- Moves a receiver lens up and down by 2 mm in a distance sensor, driven by a screw.
- Datum: where lens axis and screw axis cross; x across, y back, z up.
- Lens: shoulder at y -3.8, spigot 5.1 mm across and 0.5 mm long, flats 6.2 mm apart.
- Screw: vertical, M2 x 0.4, only 1.2 mm of thread. With the carrier lowest, the thread lies at z 4.4 to 5.6. It must run out of mesh at the top of travel.
- Two fixed vertical rods, 1 mm, at x ±2.1, y 1.8.
- Spring round the rod at x -2.1: 1.6 mm outside, presses down with 1 to 1.7 N at z 0.
- Surroundings: 6.6 mm wide in front, 6.7 mm behind; back wall at y 3.0. With the carrier lowest, the roof is at z 7.0 and the floor, its lower stop, at z -3.15. In front of y -0.8 the roof is lower, at z 5.85, with a 3.8 mm bore up through it round the screw's axis.
- Light from lens to detector must pass, also steeply upward.
- Shock 500 m/s². 100,000 a year.

Play in this piece becomes error in the set distance, so guiding comes first. Black PBT-GF30 is stiff and absorbs stray light. The body is moulded along the light path; rod bores and thread are then cut in one jig, so they stay parallel.

The right bore is 6.3 mm long with 0.05 mm play and does the guiding. The left one is half as long with 0.1 mm play and only stops rotation. Cutting the left side down to z 0 makes the spring seat. The spring bears 2.8 mm from the screw, so it takes up the play in the long bore as well as in the thread.

The nut is a 3.4 mm column with 1.2 mm of thread, z 3.6 to 4.8. It leaves the screw's thread after 2 mm of lift.

Behind the lens a cone narrows to 2.2 mm, then gently to 1.65 mm at the back. A 2.2 mm slot under the nut, open to the back, passes the steep light from near objects.

The part in CadQuery (millimetres):

```python
"""Lens carrier. The origin is where the screw's axis crosses the lens's. The long bore guides it and the short one keeps it from turning.
The spring bears beside the screw, so it holds the long bore canted against its rod as well as the nut on one flank."""

import cadquery as cq

WALL = 1
DRAFT = 0.5
PLAY = 0.1
FIT = 0.05
ADJUSTER_Y = 7.1
LENS_Y = 3.3
LENS_RIM = 0.5
LENS_FLATS = 6.2
SPIGOT_D, THROAT_Y, THROAT_D, STOP_D = 5.1, 8.3, 2.2, 1.6
BAFFLE_Y = 10.1
SCREW_D, SCREW_PITCH, TURNS = 2, 0.4, 5  # ISO M2 x 0.4
STROKE = TURNS * SCREW_PITCH
THREAD_L = (STROKE + SCREW_PITCH) / 2  # of screw and nut alike
CARRIER_W, CARRIER_BACK, NUT_D, NUT_TOP = 6.3, 9.95, 3.4, 4.8
ROD_D = 1
ROD_X = 2.1
ROD_Y = 8.9
SPRING_D = 1.6


def rounded_square(width, radius):
    return cq.Sketch().rect(width, width).vertices().fillet(radius)


def light_cone():
    """The seat that centres a lens and the bore that narrows behind it."""
    start, end, seat = LENS_Y - ADJUSTER_Y, BAFFLE_Y - ADJUSTER_Y, SPIGOT_D + FIT
    return (
        cq.Workplane("XY")
        .polyline(
            [
                (0, start),
                (0, end),
                (STOP_D / 2, end),
                (THROAT_D / 2, THROAT_Y - ADJUSTER_Y),
                (seat / 2, start + LENS_RIM),
                (seat / 2, start),
            ]
        )
        .close()
        .revolve(360, (0, 0), (0, 1))
    )


def thread_way():
    """The slot under the nut, open to the back, for the screw's thread and the light from near objects."""
    start, end = -THROAT_D / 2, CARRIER_W
    return (
        cq.Workplane("XY")
        .center(0, (start + end) / 2)
        .rect(THROAT_D, end - start)
        .extrude(NUT_TOP - THREAD_L)
        .edges("|Z")
        .fillet(SCREW_D / 2)
    )


drilled = True

reach, rod = ADJUSTER_Y - LENS_Y, ROD_Y - ADJUSTER_Y
spring_seat = cq.Workplane("XY").box(CARRIER_W, CARRIER_W, CARRIER_W, centered=False).translate(
    (-CARRIER_W, rod - SPRING_D / 2 - 2 * PLAY, 0)
)
lens_mount = (
    cq.Workplane("XZ")
    .placeSketch(rounded_square(LENS_FLATS, WALL))
    .extrude(reach, taper=DRAFT)
)
nut = cq.Workplane("XY").circle(NUT_D / 2).extrude(NUT_TOP)

carrier = (
    cq.Workplane("ZX")
    .placeSketch(rounded_square(CARRIER_W, 2 * PLAY))
    .extrude(CARRIER_BACK - ADJUSTER_Y, taper=DRAFT)
    .cut(spring_seat)
    .union(lens_mount)
    .union(nut)
    .cut(light_cone())
    .cut(thread_way())
)
if drilled:
    top = cq.Workplane("XY", origin=(0, 0, NUT_TOP))
    carrier = carrier.copyWorkplane(top).pushPoints([(0, 0)]).hole(SCREW_D, NUT_TOP)
    for x, play in ((ROD_X, FIT), (-ROD_X, PLAY)):
        carrier = carrier.copyWorkplane(top).pushPoints([(x, rod)]).hole(ROD_D + play)

result = carrier
```
